- Closes the gap round a robot's base force sensor against dust and water (IP67, 0 to 45 °C).
- Datum: the sensor axis and the flat top of the fixed iron pedestal. This face runs from a 171 mm bore out to at least 201 mm diameter.
- The plate that carries the robot has a flat underside 2 mm above the datum, beginning at 184 mm diameter and reaching past the pedestal's edge.
- The plate moves by hundredths of a millimetre under load. The sensor must notice 150 N, so the seal may carry hardly any of a change in force.
- The seal is glued to the pedestal. The plate is then lowered straight down onto it and screwed to the sensor.
- 400 a year.

The seal lies beside the sensor as a second path for force, so softness comes first. Closed-cell sponge rubber keeps water out and is far softer than solid rubber. Its push after assembly can be zeroed, but not once for all. At some 0.04 MPa on 3600 mm² it is about 145 N, and if a third of that fades as the rubber relaxes, the reading shifts by about 50 N; temperature shifts it too. The sensor must therefore be zeroed again regularly, with the robot at rest and nothing touching it, or that touch is zeroed away too. The seal's stiffness cannot be zeroed at all.

The ring is 3 mm thick and is squeezed to the 2 mm gap, by a third. That leaves it pressed on both faces when the plate moves by hundredths.

It is 186 mm inside and 198 mm outside. The 6 mm width lies wholly on both flat faces: 1 mm outside the plate's opening, and at least 1.5 mm inside the pedestal's edge. A wider ring would only add stiffness. No edge locates the ring, so it must be glued down centred to within 1 mm.

A plain flat ring needs no mould. A laser cuts it from sheet in one piece, so there is no joint to leak.

The model, in OpenSCAD:

```openscad
// Sensor seal. Closes the gap under the plate that carries the robot, and is so soft that it takes hardly any of a change in force from the sensor.
//
// z = 0 is the underside of the pedestal; the datum, the pedestal's top, is at z = 76.

$fn = 360;

neck_top = 76;

// Sensor seal
bore = 186;
d = 198;
thickness = 3;

eps = 0.01;

translate([0, 0, neck_top])
    difference() {
        cylinder(h = thickness, d = d);
        translate([0, 0, -eps])
            cylinder(h = thickness + 2 * eps, d = bore);
    }
```
